- Carries the elbow motor's torque into the far end of a robot's joint reducer.
- Datum: motor mounting face, along the shaft.
- Motor shaft: 14 mm across, ending at 40. Key 5 mm wide, 2 mm proud, from 10 to 32. M5 thread in the end, 16 mm deep.
- The reducer has a 25 mm passage from 29 to 85. The piece goes in through it, already fixed to the motor.
- Beyond it, three equal gears stand evenly round the axis: 51 teeth, module 0.8, 20°, 8 mm wide from 87 to 95, their axes 27.6 mm from the shaft's.
- 2.4 N m, peak 5.3 N m, reversing, up to 4,350 rpm, in grease.
- Yearly need: 3,000.

The three gears start 47 mm beyond the shaft's end, so the pinion must bridge that gap. Its teeth follow from the spacing: 2 × 27.6 / 0.8 − 51 = 18, with an outside of 16 mm that passes the 25 mm hole.

One piece does it: a 23 mm sleeve on the shaft, a 12.2 mm neck, and teeth from 86 to 96, 1 mm wider than the gears at each end. The neck is below the 12.4 mm root, so the hob runs out. There is no bearing at the far end; three even meshes share 5.3 / 0.0072 = 736 N, and their side forces cancel.

The shaft's end seats on a shoulder in the bore. A long M5 screw through a 5.5 mm hole pulls the piece home.

That shoulder makes the 14 mm bore blind for the broach. A 7 mm cross hole at 34 mm gives the keyway somewhere to end. The steel is 16MnCr5, case-hardened for the teeth, with the bore ground afterwards.

CAD program (CadQuery, mm):

```python
"""J3 input gear."""

import math
import cadquery as cq

LEAD_IN = 0.5
CLEAR = 5.5  # for an M5 screw
BACKLASH = 0.06

MODULE, TEETH = 0.8, 18
RADIUS = MODULE * TEETH / 2
OUTSIDE = MODULE * (TEETH + 2)
ROOT = MODULE * (TEETH - 2.5)

SHAFT, SHAFT_LENGTH, KEY = 14, 40, 5
SLEEVE, START, REACH = 23, 9, 9.3
CRANK_GEAR = (58, 66)
J3_SEAT = -57
J3_MOTOR_FACE = -28
REDUCER_AT = J3_MOTOR_FACE - J3_SEAT
LOW, HIGH = REDUCER_AT + CRANK_GEAR[0] - 1, REDUCER_AT + CRANK_GEAR[1] + 1


def polar(radius, angle):
    return radius * math.cos(math.radians(angle)), radius * math.sin(math.radians(angle))


def spun(profile):
    """The solid of a profile of corners (radius, height) about Z."""
    return cq.Workplane("XZ").polyline(profile).close().revolve(360, (0, 0), (0, 1))


def toothed(low, high):
    """An involute spur gear of 20 degrees, with a tooth on +X."""
    pressure = math.radians(20)
    base, root, top = RADIUS * math.cos(pressure), ROOT / 2, OUTSIDE / 2

    def involute(a):
        return math.tan(a) - a

    def half(r):
        thickness = math.pi * MODULE / 2 - BACKLASH
        return math.degrees(thickness / 2 / RADIUS + involute(pressure) - involute(math.acos(min(base / r, 1))))

    pitch = 360 / TEETH
    flank = [base, base + 0.4 * (top - base), top]
    wire = cq.Workplane("XY", origin=(0, 0, low)).moveTo(*polar(root, -half(base)))
    for k in range(TEETH):
        rising, falling = ([polar(r, k * pitch + way * half(r)) for r in flank] for way in (-1, 1))
        wire = (
            wire.lineTo(*rising[0])
            .threePointArc(rising[1], rising[2])
            .threePointArc(polar(top, k * pitch), falling[2])
            .threePointArc(falling[1], falling[0])
            .lineTo(*polar(root, k * pitch + half(base)))
            .threePointArc(polar(root, (k + 0.5) * pitch), polar(root, (k + 1) * pitch - half(base)))
        )
    return wire.close().extrude(high - low)


# A sleeve on the motor's shaft with the reducer's sun gear at its far end
neck = (ROOT - 0.2) / 2
blank = spun([
    (0, START),
    (SLEEVE / 2 - LEAD_IN, START),
    (SLEEVE / 2, START + LEAD_IN),
    (SLEEVE / 2, SHAFT_LENGTH + 4 - LEAD_IN),
    (SLEEVE / 2 - LEAD_IN, SHAFT_LENGTH + 4),
    (neck, SHAFT_LENGTH + 4),
    (neck, LOW),
    (0, LOW),
])
bore = spun([
    (0, START),
    (SHAFT / 2 + LEAD_IN, START),
    (SHAFT / 2, START + LEAD_IN),
    (SHAFT / 2, SHAFT_LENGTH),
    (CLEAR / 2, SHAFT_LENGTH),
    (CLEAR / 2, HIGH),
    (0, HIGH),
])

key_end = SHAFT_LENGTH - 6
relief = cq.Workplane("YZ", origin=(2, 0, key_end)).circle((KEY + 2) / 2).extrude(SLEEVE / 2 - 2)
keyway = cq.Workplane("XY", origin=(0, 0, START)).box(REACH, KEY, key_end - START, centered=(False, True, False))

result = blank.union(toothed(LOW, HIGH)).cut(bore).cut(relief).cut(keyway)
```
